At the end of a gripper's piston rod, this part moves two levers at once. Its datum is the shoulder that seats on the rod's end, where a #6-32 thread has 7.8 mm of full form. The levers are 4 mm thick with round ends of 3 mm diameter, centred 2.8 mm ahead of the shoulder and 3.2 to 3.4 mm either side of the axis. They swing 11.4° each way and must follow the rod both ways with little play. The closing pull is 165 N at most, over millions of greased cycles. The part slides in an 8.6 mm bore, and the jaws' soles pass 6.7 mm ahead of the shoulder. It is screwed in from the front, with medium threadlocker in the thread, which a screwdriver can still undo. Make 500 a year.

The lever tips rub in the same place for millions of cycles, so the part is turned from 16MnCr5, case hardened and ground where they bear. The stud is left soft, so that it stays tough.

A ring groove takes both levers. It works at any angle, so it does not matter where the thread tightens. The groove is 3.05 mm wide for 3 mm tips, and its core is 3 mm thick.

The collars are 8.2 mm in diameter, 0.2 mm clear of the bore all round. With collars of 1.3 and 1.8 mm, the length is 6.15 mm, which clears the jaws. The weakest section is the 2.4 mm thread relief: 165 N over 4.5 mm² is 37 MPa. A 1 mm slot in the front takes a screwdriver.

CAD program (CadQuery, mm):

```python
"""Drive head."""

import cadquery as cq

EDGE = 0.2  # broken edges
LEAD_IN = 0.3
UNC_6_D = 3.5
STUD_L, STUD_CHAMFER = 7, 0.5
RELIEF_D, RELIEF_W = 2.4, 1.6  # at the end of the stud's thread
COLLAR_D, REAR_COLLAR_T, FRONT_COLLAR_T = 8.2, 1.3, 1.8
GROOVE_D, GROOVE_ROOT_R = 3, 0.5  # between the collars
DRIVER_SLOT_W, DRIVER_SLOT_DEPTH = 1, 0.6
TIP_R = 1.5
TIP_SLOT_W = 2 * TIP_R + 0.05  # in the drive head and in the jaws
DRIVE_HEAD_L = REAR_COLLAR_T + TIP_SLOT_W + FRONT_COLLAR_T  # without its stud


def groove(r, start, width, floor_d):
    """A groove in the radius r, as (radius, station) points."""
    return [(r, start), (floor_d / 2, start), (floor_d / 2, start + width), (r, start + width)]


stud, collar, groove_end = UNC_6_D / 2, COLLAR_D / 2, REAR_COLLAR_T + TIP_SLOT_W
drive_head = (
    cq.Workplane("XY")
    .polyline([(0, -STUD_L), (stud - STUD_CHAMFER, -STUD_L), (stud, STUD_CHAMFER - STUD_L), (stud, -RELIEF_W),
               (RELIEF_D / 2, -RELIEF_W), (RELIEF_D / 2, 0), (collar - EDGE, 0), (collar, EDGE), (collar, REAR_COLLAR_T - LEAD_IN),
               *groove(collar - LEAD_IN, REAR_COLLAR_T, TIP_SLOT_W, GROOVE_D), (collar, groove_end + LEAD_IN),
               (collar, DRIVE_HEAD_L - EDGE), (collar - EDGE, DRIVE_HEAD_L), (0, DRIVE_HEAD_L)])
    .close()
    .revolve(360, (0, 0, 0), (0, 1, 0))
    .edges("%CIRCLE")
    .filter(lambda e: round(2 * e.radius(), 2) in (GROOVE_D, RELIEF_D))
    .fillet(GROOVE_ROOT_R)
)
# a driver turns it into the rod
driver_slot = (
    cq.Workplane("XY")
    .box(DRIVER_SLOT_W, 2 * DRIVER_SLOT_DEPTH, 2 * COLLAR_D)
    .translate((0, DRIVE_HEAD_L, 0))
)

result = drive_head.cut(driver_slot)
```
